- Carries one lift motor and its speed controller at the end of a drone's arm.
- Datum: where the motor axis crosses the arm axis; x points away from the drone, z up.
- Motor: seats at z = 17; 16 mm pilot, four M3 on a 25 mm circle. Its leads pass an 8 mm hole at (0, 22).
- Arm tube: 28 mm outside, comes from −x and ends at x = −22. An M3 locating screw enters it from above at x = −40. A clamp ring of 31 mm bore sits from x = −58 to −50.
- Controller: heat plate 44 × 36 mm, centred at x = 3, upper face at z = 13, M2.5 screws at x = −16 and 22. It sheds its heat here, in the rotor's wash.
- A cover closes the underside: M2.5 screws from each side at x = −40, z = 10.5; M2 from below at x = 30.5.
- Accessories: two blind M2 threads in the top at (−45.5, ±12.5), each closed by a screw 4 mm long when not in use.
- Loads: 27 N up; 145 N down in a hard landing.
- Used in rain. 300 a year.

The mount must hold the motor and also cool the controller, so it is one piece milled from 6061-T6, which conducts from controller to arm.

A 1.6 mm deck carries the motor. In a landing it bends by 145 N × 13 mm = 1.9 N m where the pad behind the motor ends. About 58 mm of width is left there beside a vent, which gives 76 MPa.

Two pads reach 2.4 mm below the deck to meet the heat plate at z = 13. Curved vents let the wash through the deck.

The socket is bored 28.2 mm and 40 mm deep, which leaves 0.1 mm all round for epoxy. Its last 12 mm is a thin sleeve, slit at top and bottom, so that the clamp ring can squeeze it onto the tube.

The part in OpenSCAD (millimetres):

```openscad
/* Motor mount. */

$fn = 96;
eps = 0.01;

PITCH = [[2, 0.4], [2.5, 0.45], [3, 0.5], [4, 0.7], [6, 1]];
CLEAR = [[2, 2.4], [2.5, 2.9], [3, 3.4], [4, 4.2], [6, 6.4]];
LEAD = 0.4;
KNUCKLE_FRONT = 38;
LOCATE_X = 28;
TUBE_D = 28;
TUBE_PLAY = 0.2;
SOCKET_DEPTH = 40;
SLEEVE_D = 31;
SLEEVE_PLAY = 0.06;
SLEEVE_L = 12;
SLIT = 2;
SLIT_L = 11;
TUBE_START = KNUCKLE_FRONT + SLEEVE_L - SOCKET_DEPTH;
LOCATE_BACK = LOCATE_X - TUBE_START;
POD_R = 35;
POD_BACK = -50;
POD_BACK_W = 44;
POD_CORNER = 4;
DECK_LOW = 15.4;
DECK_TOP = 17;
TUBE_END = POD_BACK - SLEEVE_L + SOCKET_DEPTH;
SOCKET_END = TUBE_END + 1.5;
SOCKET_WAY = 26;
POD_SCREW_X = -40;
POD_SCREW_Z = 10.5;
POD_SCREW_SEAT = 24;
POD_POST_X = 30.5;
DECK_VENTS = [[40, 58], [246, 320]];  // from and to which angle
DECK_VENT_W = 11;
DECK_SCREW = [-45.5, 12.5];
DECK_THREAD = 4.5;
ESC_X = 3;
ESC_TOP = 13;
ESC_SCREW_SPAN = 38;
ESC_PAD_END = -13;
ESC_PAD = [18, 33, 10];
PILOT_D = 16;
MOTOR_PCD = 25;
VENT_D = 8;
VENT_RADIUS = 22;

mouth = POD_BACK - SLEEVE_L;
seat = TUBE_D + TUBE_PLAY;
deck = DECK_TOP - DECK_LOW;

function polar(radius, angle) = radius * [cos(angle), sin(angle)];

// A hole that enters at the origin, against z.
module bore(d, depth) {
    translate([0, 0, -depth]) cylinder(d = d, h = depth + eps);
}

// Blind thread, with the tap's room below.
module tapped(d, depth) {
    pitch = lookup(d, PITCH);
    bore(d, depth);
    bore(d - pitch, depth + 2 * pitch);
}

// A profile of [radius, x] points, turned about the x axis.
module revolve_x(points) {
    rotate([0, 90, 0]) rotate_extrude() polygon(points);
}

// The slit of a clamp sleeve that ends at x = mouth.
module slit() {
    hull()
        for (s = [1, -1])
            translate([mouth + s * (SLIT_L - SLIT / 2), 0]) circle(d = SLIT);
}

// The round motor end, and two flanks that run from it to the arm.
module pod_plan() {
    reach = norm([POD_BACK, POD_BACK_W / 2]);
    touch = atan2(POD_BACK_W / 2, POD_BACK) - acos(POD_R / reach);
    x = POD_BACK + POD_CORNER;
    y = (POD_R - POD_CORNER - x * cos(touch)) / sin(touch);
    hull() {
        circle(POD_R, $fn = 192);
        for (s = [1, -1])
            translate([x, s * y]) circle(POD_CORNER);
    }
}

module socket_section() {
    circle(d = SLEEVE_D);
    translate([-SLEEVE_D / 2, 0]) square([SLEEVE_D, DECK_LOW + eps]);
}

// An arc-shaped slot with round ends.
module slot_arc(radius, start, end, width) {
    n = 48;
    r = width / 2;
    polygon(concat(
        [for (k = [0:n]) polar(radius + r, start + (end - start) * k / n)],
        [for (k = [1:n - 1]) polar(radius, end) + polar(r, end + 180 * k / n)],
        [for (k = [0:n]) polar(radius - r, end - (end - start) * k / n)],
        [for (k = [1:n - 1]) polar(radius, start) + polar(r, start + 180 + 180 * k / n)]
    ));
}

module deck_vents() {
    for (v = DECK_VENTS)
        slot_arc(VENT_RADIUS, v[0], v[1], DECK_VENT_W);
}

module controller_pads() {
    near = ESC_PAD[0];
    far = ESC_PAD[1];
    wide = ESC_PAD[2];
    translate([SOCKET_END - eps, -SLEEVE_D / 2])
        square([ESC_PAD_END - SOCKET_END + eps, SLEEVE_D]);
    translate([(near + far) / 2, 0])
        offset(r = 2) square([far - near - 4, wide - 4], center = true);
}

module tube_socket() {
    sleeve_r = (SLEEVE_D - SLEEVE_PLAY) / 2;
    difference() {
        union() {
            translate([POD_BACK, 0, 0]) rotate([90, 0, 90])
                linear_extrude(SOCKET_END - POD_BACK) socket_section();
            revolve_x([
                [0, mouth], [sleeve_r - LEAD, mouth], [sleeve_r, mouth + LEAD],
                [sleeve_r, POD_BACK + eps], [0, POD_BACK + eps]
            ]);
        }
        revolve_x([
            [0, mouth - eps], [seat / 2 + LEAD, mouth - eps],
            [seat / 2 + LEAD, mouth], [seat / 2, mouth + LEAD],
            [seat / 2, TUBE_END], [SOCKET_WAY / 2, TUBE_END],
            [SOCKET_WAY / 2, SOCKET_END + eps], [0, SOCKET_END + eps]
        ]);
        linear_extrude(2 * SLEEVE_D, center = true) slit();
    }
}

difference() {
    union() {
        translate([0, 0, DECK_LOW]) linear_extrude(deck) pod_plan();
        tube_socket();
        translate([0, 0, ESC_TOP])
            linear_extrude(DECK_LOW - ESC_TOP + eps) controller_pads();
    }

    translate([0, 0, DECK_LOW - eps]) linear_extrude(deck + 2 * eps) deck_vents();

    translate([0, 0, DECK_TOP]) {
        bore(PILOT_D + 0.05, deck + eps);
        for (a = [45:90:315])
            translate(polar(MOTOR_PCD / 2, a)) bore(lookup(3, CLEAR), deck + eps);
        translate([0, VENT_RADIUS, 0]) bore(VENT_D, deck + eps);
        for (s = [1, -1])
            translate([ESC_X + s * ESC_SCREW_SPAN / 2, 0, 0])
                bore(2.5, DECK_TOP - ESC_TOP + eps);
        translate([POD_POST_X, 0, 0]) bore(2, DECK_TOP - ESC_TOP + eps);
        translate([TUBE_END - LOCATE_BACK, 0, 0]) bore(3, DECK_TOP);
    }

    for (s = [1, -1]) {
        translate([POD_SCREW_X, s * POD_SCREW_SEAT, POD_SCREW_Z])
            rotate([-90 * s, 0, 0]) bore(2.5, POD_SCREW_SEAT - 5);
        translate([DECK_SCREW[0], s * DECK_SCREW[1], DECK_TOP])
            tapped(2, DECK_THREAD);
    }
}
```
